An indoor, withdrawable circuit breaker needs a part on each side of its frame, 3,000 a year, to carry a main-shaft bearing and a crane's hook, which lifts half of 150 kg: 150 x 9.81 / 2 = 740 N at (127, 457). With (y, z) in millimetres back from the front cover and up from the rails, it starts at y 4 and reaches a roof at z 484 and meets the outer face of a folded back wall through (160, 480), (160, 263), (212, 112), (388, 112) and (388, 47); a 52 bearing enters from outside at (142, 165), and a 12 assembly mandrel passes at (237, 83). Also from outside come M6 bolts for a barrier at (82, 110) and (82, 413) and for a shutter ramp at (280, 101) and (350, 101), an M6 screw for a copper earth link inside at (377, 58) and, on the left only, an M5 earth screw at (113, 345).

All the interfaces lie in one plane, so a flat plate will do: 4 mm mild steel S235, laser-cut without a die and tapped.

- **Edge:** it follows the back wall's outer face, with radii of 4 and 8 at the bends, so that the two lie flush for welding.
- **Shaft:** a 53 hole lets the 52 bearing through into a boss welded inside. A 14 hole clears the mandrel by 1 all round.
- **Bolts:** barrier and ramp screw into four M6 threads, so no nuts are needed inside the frame.
- **Earthing:** the link's 6.6 hole sits on a pad kept free of paint, because the link must touch bare steel.
- **Lifting:** 12.5 of steel remains above the 29 hole. 740 N on 2 x 12.5 x 4 = 100 mm² is 7.4 N/mm² in shear.

Every hole goes straight through, so one plate serves both sides; the M5 thread stays empty on the right. Nine 5.5 holes, three of 4 and one of 11 are cut as well.

CAD program (OpenSCAD, mm):

```openscad
// Side plate, drawn flat: x and y here are y and z in the breaker, from the same front cover and rails, and z is the plate's thickness.

$fn = 96;

CLEAR_M6 = 6.6;  // screw hole, ISO 273
FRAME_T = 4;
FRAME_FRONT = 4;
CASE_BACK = 160;
FRAME_REAR = 388;
FRAME_BOTTOM = 47;
DECK_Z = 112;
CASE_TOP = 484;
SLOPE_TOP = [CASE_BACK, 263];
SLOPE_FOOT = [212, DECK_Z];
LIFTING_HOLE = [127, 457];
LIFTING_D = 29;
DRIFT_HOLE = [138, 97];
OPTION_HOLES = [
    for (k = [0:3]) [134, 297 + 32 * k],
    [134, 251], [132.5, 232], [138, 219], [127, 219], [96, 223]
];
OPTION_PILOTS = [[107, 365], [107, 285], [114, 413]];
EARTH_SCREW = [113, 345];
BOND_SCREW = [377, 58];
CAP_HOLE = 53;
MANDREL_HOLE = 14;  // the lever lugs are welded on one mandrel through it, and a plug shuts it
BARRIER_BOLTS = [[82, 110], [82, 413]];
RAMP_Z = 115;
RAMP_BOLT_Y = [280, 350];
RAMP_BOLT_DROP = 14;
RAMP_BOLTS = [for (y = RAMP_BOLT_Y) [y, RAMP_Z - RAMP_BOLT_DROP]];
MAIN = [142, 165];
LEVER_PIVOT = [237, 83];

function unit(v) = v / norm(v);

// The arc that rounds corner p, between its neighbours a and b.
function arc(a, p, b, radius) =
    let (
        u = unit(a - p),
        v = unit(b - p),
        half = acos(u * v) / 2,
        centre = p + unit(u + v) * radius / sin(half),
        start = p + u * radius / tan(half) - centre,
        from = atan2(start[1], start[0]),
        sweep = (cross(u, v) < 0 ? 1 : -1) * (180 - 2 * half),
        steps = ceil($fn * abs(sweep) / 360)
    )
    [for (i = [0:steps])
        let (angle = from + sweep * i / steps)
        centre + radius * [cos(angle), sin(angle)]];

// A polygon; a third number is that corner's radius.
module outline(corners) {
    n = len(corners);
    points = [for (c = corners) [c[0], c[1]]];
    polygon([
        for (i = [0:n - 1])
            each len(corners[i]) < 3
                ? [points[i]]
                : arc(points[(i + n - 1) % n], points[i], points[(i + 1) % n], corners[i][2])
    ]);
}

module rounds(diameter, centres) {
    for (c = centres)
        translate(c) circle(d = diameter);
}

linear_extrude(height = FRAME_T)
difference() {
    outline([
        [FRAME_FRONT, FRAME_BOTTOM],
        [FRAME_REAR, FRAME_BOTTOM],
        [FRAME_REAR, DECK_Z, 8],
        [SLOPE_FOOT[0], SLOPE_FOOT[1], 4],
        [SLOPE_TOP[0], SLOPE_TOP[1], 4],
        [CASE_BACK, CASE_TOP, 3],
        [FRAME_FRONT, CASE_TOP]
    ]);
    rounds(LIFTING_D, [LIFTING_HOLE]);
    rounds(CAP_HOLE, [MAIN]);
    rounds(MANDREL_HOLE, [LEVER_PIVOT]);
    rounds(11, [DRIFT_HOLE]);
    rounds(5.5, OPTION_HOLES);
    rounds(4, OPTION_PILOTS);
    rounds(CLEAR_M6, [BOND_SCREW]);  // bare on both faces
    rounds(5, [EARTH_SCREW]);  // M5
    rounds(6, concat(BARRIER_BOLTS, RAMP_BOLTS));  // M6
}
```
